At each side of a robot's elbow a flanged stub shaft is screwed to the upper arm's outer face and pushes a tapered roller bearing inward, so the spacing under the flange sets the bearing preload and centres the arm. Provide the spacer for this joint: the shaft is 80 mm across where it passes through, its flange is 130 mm across, and six M10 screws on a 106 mm circle clamp it with about 45 kN each. The nominal gap is 0.5 mm, to be adjusted at assembly in steps of 0.05 mm. With two joints in a robot, 800 are fitted a year.

This spacer only has to be flat, of known thickness and stiff under the screws. Cold-rolled DC01 gives all three without machining if it is bought as precision strip; ordinary sheet of this gauge may be about 0.03 mm off either way, more than half a step. Laser cutting makes the outline. Each ring is then deburred, measured with a micrometer and marked with its thickness, since a burr would hold the flange off as well. The nominal piece is 0.5 mm thick; the same outline is cut from other gauges for the steps. A thinner one lets the shaft further in and raises the preload. Thickness moved from one side to the other shifts the arm without changing the total.

The ring is 130 mm outside, flush with the flange, and 80.5 mm inside, so it slips over the shaft. Six 11 mm holes clear the screws. It covers the whole flange face: 270 kN over about 7,600 mm² is 35 MPa on average, well below the sheet's yield. A narrow ring inside the screw circle would let the flange bend.

The model, in FreeCAD:

```python
"""Elbow shim. Sets the preload of the elbow's bearings, and centres the upper arm."""

import math

import FreeCAD as App
import Part
from FreeCAD import Vector


def bolt_circle(pcd, count, start=0):
    angles = [math.radians(start + 360 * k / count) for k in range(count)]
    return [Vector(pcd / 2 * math.cos(a), pcd / 2 * math.sin(a), 0) for a in angles]


SHIM = 0.5
CLEARANCE = {4: 4.5, 6: 6.6, 8: 9, 10: 11, 12: 13.5, 16: 17.5, 20: 22}

STUB_FLANGE = (80, 130)  # bore and outside of the shaft's flange
STUB_SCREWS = bolt_circle(106, 6)
inside = STUB_FLANGE[0] + 0.5
outside = STUB_FLANGE[1]

sheet = Part.makeCylinder(outside / 2, SHIM)
holes = [Part.makeCylinder(CLEARANCE[10] / 2, SHIM, place) for place in STUB_SCREWS]
sheet = sheet.cut([Part.makeCylinder(inside / 2, SHIM)] + holes)

result = sheet
Part.show(result)
```
